Feeder frame, 300,000 a year. X, Y start at the motor axis (Y toward the hot end); Z at the cover joint, toward the motor.

- Print head: cheeks 38.4 mm apart; M3 screws at Z 4.3: X −19, Y 9.5; X 19, Y 9.5 and −10.6.
- Motor plate: at Z 8.6; 3.2 holes at (∓12, ±12).
- Cover: 5 mm spigots, 1.5 long, round M3 screws at (∓15.5, ±15.5).
- Gear: 16 mm, (−9.1, −5.25), Z 2.2–6.2; its 7.4 pinion runs forwards.
- Motor pinion: 7 mm.
- Axle bush: 4.7 mm, (−7.6, 5.35), flange Z 6.4–8.6.
- Arm: bush 7×6, (9.2, 12.9); 4.7 post stops at (7.3, 5.35), moves 0.95 along X.
- Spring: 4.5 mm, Y −2, Z 3.9, X 6.2–17.5, 48 N.
- Lever: Z 6.5–8.5, 3 mm pin (8, −11), 35° swing, 3×4 plunger (−1.8, −16).

So many seats in one frame, at this volume, call for injection moulding; PA6-GF30 is stiff enough to hold them. The mould parts at the recess floor, Z 6.4, with draft both ways, and one slide on each side forms the holes for heat-set M3 inserts.

A 1.4 mm web at the front ties the two halves together and rings the axle bush. Pockets 4.4 mm deep core out the thick areas.

The post stops on flats parallel to the filament, with room at its sides, so an error of the pivot along Y does not move the stop. The spring's channel is closed in front near the arm and behind near the side wall, so the spring stays in with the cover off. A long wall of the recess takes the lever when it snaps shut, and another stops it open.

The plate's pegs have six crush ribs. The lever's hub, 2 mm in radius, turns in a round room of radius 2.6 about its pin, 4.15 mm from the axis of the peg at (12, −12). A room of radius 5.7 at (8, −8) would reach that axis, 5.69 mm away, and take three of the peg's ribs, and the peg could not hold the plate in place. The hub's room and the wall that stops the lever open still shave about 0.1 mm off the peg's side, which takes the crush off one rib; the other five grip. One spigot socket is round; the other is a slot 0.5 mm longer along the diagonal, because housing and cover may shrink differently.

The part in CadQuery (millimetres):

```python
"""Housing."""

import math
import cadquery as cq


def turned(vector, angle):
    c, s = math.cos(math.radians(angle)), math.sin(math.radians(angle))
    return cq.Vector(vector.x * c - vector.y * s, vector.x * s + vector.y * c)


def polar(radius, angle):
    return turned(cq.Vector(radius, 0), angle)


DRAFT = 1
MOTOR_PITCH, SCREW_HOLE = 43.85, 3.3
DIAGONAL = (135, -45)
SCREWS = [polar(MOTOR_PITCH / 2, a) for a in DIAGONAL]
PEGS = [polar(17, a) for a in DIAGONAL]
PEG_HOLE = 3.2
PEG_H = 1.7
MODULE = 0.5
GEAR_TEETH = 30
PINION_TEETH = 12
PINION_CENTRES = 10.7
REDUCTION = polar(MODULE * (GEAR_TEETH + PINION_TEETH) / 2, 210)
WHEEL_X, CLOSING = 7.6, 0.3  # hard filament holds each wheel at WHEEL_X; empty or on TPU, the moving one closes onto its stop
WHEEL_Y = REDUCTION.y + math.sqrt(PINION_CENTRES**2 - (WHEEL_X + REDUCTION.x) ** 2)
FIXED, MOVING = cq.Vector(-WHEEL_X, WHEEL_Y), cq.Vector(WHEEL_X - CLOSING, WHEEL_Y)
PRESS, BUSH_PRESS, LIGHT_PRESS = 0.08, 0.05, 0.03  # interference of plastic pieces and the pivot bush, of the axle bush, and of thin shells and knurls
RIB_D, CRUSH = 0.8, 0.2  # crush ribs, and the interference over them
HOUSING_H, FLOOR, CORED, WEB = 8.6, 6.4, 4.4, 1.4
END_FLOAT = 0.3
WHEEL_Z = -0.4
AXLE_Z = WHEEL_Z + END_FLOAT / 2  # the axle screws seat here; each wheel is drawn in the middle of its float
ARM_Z = FLOOR + 0.4
ARM_PIVOT, ARM_SWING, OVERRUN = cq.Vector(9.2, 12.9), 6.4, 0.7
PIVOT_BUSH = (4, 7, 6)
RELEASE = ARM_PIVOT + turned(MOVING - ARM_PIVOT, ARM_SWING + OVERRUN) - MOVING
POST_D, POST_TAPER, ARM_RIB_W, ARM_RIB_Z = 4.8, 0.05, 4.2, PIVOT_BUSH[2] + 0.1
STOP_H = 2  # of the flats that stop the post
POST_D_AT_STOP = POST_D - 2 * POST_TAPER * (ARM_Z - STOP_H) / (ARM_Z - AXLE_Z)
BUSH_D, BUSH_TAPER = 4.7, 0.03
SPRING_D = 4.5
SPRING_L = 11.3
SPRING_AT = cq.Vector(6.2, -2)
SPRING_Z = (WEB + FLOOR) / 2
SPRING_WEB = (6.8, 11.8)  # the housing's web closes the channel's front between these places along X
PIVOT = cq.Vector(8, -11)
PIVOT_D = 3
LEVER_SWING = 35
DETENT = polar(11, 207)
OPEN_EDGE = [cq.Vector(-2, -6.1), cq.Vector(1.7, -1.9)]
STOP_NOTCH, STOP_GAP = [(-12.6, 3, 0), (-11.7, -5.1, 0.6), (-20.1, -3.6, 0)], 1
PLUNGER_D = 3
PLUNGER_L = 4
PLUNGER_COLLAR = (3.5, 0.6)
SIDE, CORNER_R, CUT_BACK_R = 38, 3.5, 21
GEAR_ROOM_R, MOTOR_ROOM_R, HUB_ROOM_R = 8.4, 5, 2.6  # the hub's room is close about the lever's pin, to spare the peg beside it
PINION_ROOM_R = 4.2
ARM_ROOM = [(-11.1, 0, 0), (-12.45, 9, 1), (-9.2, 12.8, 2), (-0.6, 15.2, 21), (10.4, 12.9, 1), (12.4, 0, 6),
            (12.4, -6, 0), (-3, -10, 0)]
GEAR_WINDOW = [(-19.3, 1.6, 0), (-18, -3, 0.3), (-12, -3, 0), (-10, -11.1, 0), (-14, -15.5, 0), (-22, -10, 0)]
CORNER_POCKET = (15.1, 14.4, 4, 5.2)  # x, y, width, height
SIDE_POCKET = [(14.4, 4.6, 0.5), (16.2, 4.6, 0.5), (16, -5.6, 0.4), (13.3, -0.7, 0.5), (14.4, 2.6, 2)]
POCKET_DEPTH = 1.2
SIDE_NOTCH = [(20, -7.7, 0), (20, -6.3, 0), (17.8, -6.3, 0.3), (17.8, -3, 0.4), (16.6, -3, 0.4), (16.6, -7.7, 0.4)]
CORINGS = [
    [(-11.5, 17.5), (-11.5, 10), (-4.5, 9.6), (-2.8, 6), (-0.6, 6.5), (-0.6, 17.5)],
    [(0.6, 17.5), (0.6, 6.5), (3, 6), (4.2, 9.6), (4.2, 15), (6.8, 17.5)],
    [(14.2, 13), (17.5, 13), (17.5, 17.5), (11.6, 17.5), (14.2, 15)],
    [(17.5, 6), (12.6, 6), (11.6, 1.9), (17.5, 1.9)],
    [(0.8, -6.6), (4, -6.1), (11, -6.1), (17.5, -5.8), (17.5, -7.2), (11, -7.6), (6, -8), (4.4, -10.6), (-0.6, -11.2)],
    [(0.8, -12.4), (4.8, -11.9), (6.6, -14.2), (12, -14), (11.5, -17.5), (1.2, -17.5)],
    [(-8.2, -15), (-4.6, -13.8), (-4.6, -16.7)],
    [(-17.5, 6), (-11.8, 6), (-11.8, 4.2), (-15, 2.7), (-17.5, 0.2)],
]
INSERTS = [(-1, 9.5), (1, 9.5), (1, -10.6)]  # side and height of the M3 mounting threads
INSERT_D = 4
INSERT_HOLE_L = 5
INSERT_Z = HOUSING_H / 2
SPIGOT_D = 5
SPIGOT_H = 1.5
SPIGOT_TRAVEL = 0.5  # the socket far from the axles is a slot along the diagonal, for the mouldings' unlike shrinkage


def level(z):
    return cq.Workplane("XY", origin=(0, 0, z))


def joined(arcs):
    """Closed wire through corners that are each one point, or the three points of an arc."""
    edges = []
    for arc, following in zip(arcs, arcs[1:] + arcs[:1]):
        if len(arc) == 3:
            edges.append(cq.Edge.makeThreePointArc(*arc))
        edges.append(cq.Edge.makeLine(arc[-1], following[0]))
    return cq.Wire.assembleEdges(edges)


def directions(corners):
    """Each corner with the directions of the sides before and after it."""
    points = [cq.Vector(c[0], c[1]) for c in corners]
    sides = [(b - a).normalized() for a, b in zip(points, points[1:] + points[:1])]
    return zip(corners, sides[-1:] + sides[:-1], sides)


def rounded(corners, grow=0, z=0):
    """Polygon of (x, y, radius) corners at a level, with its sides moved outwards."""
    area = sum(a[0] * b[1] - a[1] * b[0] for a, b in zip(corners, corners[1:] + corners[:1]))
    if area < 0:
        corners = corners[::-1]
    arcs = []
    for (x, y, radius), before, after in directions(corners):
        turn = math.atan2(before.cross(after).z, before.dot(after))
        corner = cq.Vector(x, y, z) + (before - after) * (grow / math.sin(turn))
        if radius == 0:
            arcs.append([corner])
            continue
        radius += grow if turn > 0 else -grow
        reach = radius * math.tan(abs(turn) / 2)
        middle = corner + (after - before).normalized() * (radius / math.cos(turn / 2) - radius)
        arcs.append([corner - before * reach, middle, corner + after * reach])
    return joined(arcs)


def belt(centres, grow=0, z=0):
    """Outline around equal circles (x, y, radius), listed counterclockwise."""
    arcs = []
    for (x, y, radius), before, after in directions(centres):
        ways = [cq.Vector(before.y, -before.x), (before - after).normalized(), cq.Vector(after.y, -after.x)]
        arcs.append([cq.Vector(x, y, z) + way * (radius + grow) for way in ways])
    return joined(arcs)


def rectangle(x, y, width, height, radius=0):
    return [(x + i * width / 2, y + j * height / 2, radius) for i, j in ((1, 1), (-1, 1), (-1, -1), (1, -1))]


def prism(wire, amount):
    return cq.Workplane("XY").add(wire).toPending().extrude(amount)


def drafted(corners, bottom, top, neutral, angle=DRAFT, draw=rounded):
    """Prism that keeps its size at the neutral level and narrows upwards."""
    slope = math.tan(math.radians(angle))
    wires = [draw(corners, (neutral - z) * slope, z) for z in (bottom, top)]
    return cq.Workplane(obj=cq.Solid.makeLoft(wires, True))


def round_room(centre, radius, bottom):
    """Round room that widens towards the motor side, with its radius given at the floor."""
    slope = math.tan(math.radians(DRAFT))
    lower, upper = [radius + (z - FLOOR) * slope for z in (bottom, HOUSING_H)]
    return cq.Workplane(obj=cq.Solid.makeCone(lower, upper, HOUSING_H - bottom, cq.Vector(centre.x, centre.y, bottom)))


def outline():
    """Square of housing and cover, with one corner cut back."""
    half = SIDE / 2
    return [(half, half, CORNER_R), (-half, half, CORNER_R), (-half, -half, CUT_BACK_R), (half, -half, CORNER_R)]


def housing_rooms():
    """What is sunk into the housing's floor from the motor side. A web at the front rings the axle bush and ties the housing together."""
    # Reduction gear, and the inner end of the pinch spring
    along = (FIXED - REDUCTION).normalized()
    across = cq.Vector(-along.y, along.x) * (2.6 / 2)
    link = [REDUCTION - across, FIXED - across, FIXED + across, REDUCTION + across]
    channel_l = SPRING_WEB[1] - 1.6
    rooms = round_room(REDUCTION, GEAR_ROOM_R, WEB)
    for corners in (
        GEAR_WINDOW,
        [(p.x, p.y, 0) for p in link],
        rectangle(2 + channel_l / 2, SPRING_AT.y, channel_l, SPRING_D + 0.5),
        rectangle(SPRING_AT.x, SPRING_AT.y, 5, SPRING_D + 1.3, 0.3),
    ):
        rooms = rooms.union(drafted(corners, WEB, HOUSING_H, FLOOR, -DRAFT))
    # Motor's pinion, and the axle bush
    rooms = rooms.union(round_room(cq.Vector(0, 0), MOTOR_ROOM_R, 0))
    bush_r = (BUSH_D - BUSH_PRESS) / 2
    bush = cq.Solid.makeCone(bush_r, bush_r + BUSH_TAPER, FLOOR - AXLE_Z, cq.Vector(FIXED.x, FIXED.y, AXLE_Z))
    rooms = rooms.union(cq.Workplane(obj=bush))
    # Rib and post of the arm
    posts = [MOVING, MOVING + RELEASE]
    rib = [(p.x, p.y, (ARM_RIB_W + 0.4) / 2) for p in [ARM_PIVOT] + posts]
    rooms = rooms.union(drafted(rib, ARM_RIB_Z - 0.4, HOUSING_H, FLOOR, -DRAFT, belt))
    post = [(p.x, p.y, (POST_D + 0.8) / 2) for p in posts]
    rooms = rooms.union(drafted(post, STOP_H, HOUSING_H, FLOOR, -DRAFT, belt))
    # The post's stops are flats parallel to the filament, with room at the sides, so the pivot's place does not alter the gap
    middle = MOVING + RELEASE * 0.5
    flats = level(0).center(middle.x, middle.y).rect(POST_D_AT_STOP + RELEASE.x, SIDE).extrude(STOP_H)
    stops = prism(belt([(p.x, p.y, (POST_D + 0.5) / 2) for p in posts]), STOP_H).intersect(flats)
    return rooms.union(stops)


housing = drafted(outline(), 0, FLOOR, FLOOR, -DRAFT).union(drafted(outline(), FLOOR, HOUSING_H, FLOOR))
housing = housing.union(level(HOUSING_H).pushPoints(PEGS).circle((PEG_HOLE + PRESS) / 2).extrude(PEG_H))
housing = housing.edges(">Z").chamfer(0.55)
# Six crush ribs keep each peg tight however it scatters
ribs = [peg + polar((PEG_HOLE + CRUSH - RIB_D) / 2, 60 * i) for peg in PEGS for i in range(6)]
housing = housing.union(level(HOUSING_H).pushPoints(ribs).circle(RIB_D / 2).extrude(PEG_H - 0.6))

# Recess for arm and lever; two of its walls are the lever's stops
side, corner, end = [PIVOT + cq.Vector(p[0], p[1]) for p in STOP_NOTCH]
gap = (end - corner).normalized() * STOP_GAP
opened = [PIVOT + turned(p, LEVER_SWING) for p in OPEN_EDGE]
lever_room = [(0, 0), side + gap, corner + gap, end, (end.x, -SIDE), opened[0] * 3 - opened[1] * 2, opened[1]]
housing = (
    housing.cut(prism(rounded(ARM_ROOM, z=FLOOR), HOUSING_H))
    .cut(level(FLOOR).polyline(lever_room).close().extrude(HOUSING_H))
    .cut(level(FLOOR).center(PIVOT.x, PIVOT.y).circle(HUB_ROOM_R).extrude(HOUSING_H))
    .cut(housing_rooms())
)

# Openings in the web for the pinion, and for the finger that holds the spring back while the arm goes in
housing = housing.cut(level(0).center(REDUCTION.x, REDUCTION.y).circle(PINION_ROOM_R).extrude(WEB))
housing = housing.cut(level(0).center(SPRING_WEB[0] / 2, SPRING_AT.y).rect(SPRING_WEB[0], 3).extrude(WEB))

# Seat of the pivot bush
housing = housing.cut(
    level(0).center(ARM_PIVOT.x, ARM_PIVOT.y).circle((PIVOT_BUSH[1] - PRESS) / 2).extrude(PIVOT_BUSH[2])
)

# Outer end of the spring's channel, roofed on the motor side
channel_end = SPRING_AT.x + SPRING_L
channel = rectangle((SPRING_WEB[1] + channel_end) / 2, SPRING_AT.y, channel_end - SPRING_WEB[1], SPRING_D + 0.4)
housing = housing.cut(drafted(channel, 0, FLOOR, SPRING_Z, DRAFT / 2))

# Pockets and edge rebate on the motor side
for pocket in (rectangle(*CORNER_POCKET, 1.2), SIDE_POCKET, SIDE_NOTCH):
    housing = housing.cut(prism(rounded(pocket, z=HOUSING_H), -POCKET_DEPTH))
housing = housing.cut(
    cq.Workplane("XY", origin=(SIDE / 2 - 0.7, SIDE_NOTCH[0][1], HOUSING_H - 0.4)).box(1.4, SIDE, 0.4, centered=False)
)
for pocket in CORINGS:
    housing = housing.cut(drafted([(x, y, 0.6) for x, y in pocket], 0, CORED, 0))

# Holes for motor screws and spigots, lever, plunger and inserts
housing = housing.cut(level(0).pushPoints(SCREWS).circle(SCREW_HOLE / 2).extrude(HOUSING_H))
housing = housing.cut(level(0).pushPoints(SCREWS[:1]).circle(SPIGOT_D / 2).extrude(SPIGOT_H + 0.2))
housing = housing.cut(
    level(0).pushPoints(SCREWS[1:]).slot2D(SPIGOT_TRAVEL + SPIGOT_D, SPIGOT_D, DIAGONAL[1]).extrude(SPIGOT_H + 0.2)
)
for screw in SCREWS:
    housing = housing.cut(cq.Workplane(obj=cq.Solid.makeCone(SPIGOT_D / 2 + 0.3, SPIGOT_D / 2 - 0.2, 0.5, screw)))
housing = housing.cut(level(0).pushPoints([PIVOT]).circle(PIVOT_D / 2 + 0.1).extrude(FLOOR))
plunger = [PIVOT + DETENT]
housing = (
    housing.cut(level(0).pushPoints(plunger).circle(PLUNGER_D / 2 - 0.5).extrude(FLOOR))
    .cut(level(FLOOR).pushPoints(plunger).circle((PLUNGER_D - LIGHT_PRESS) / 2).extrude(-PLUNGER_L - 0.2))
    .cut(level(FLOOR).pushPoints(plunger).circle(PLUNGER_COLLAR[0] / 2 + 0.1).extrude(-PLUNGER_COLLAR[1]))
)
for way, y in INSERTS:
    seat = cq.Workplane("YZ", origin=(way * SIDE / 2, y, INSERT_Z))
    housing = housing.cut(seat.circle(INSERT_D / 2).extrude(-way * INSERT_HOLE_L))

result = housing
```
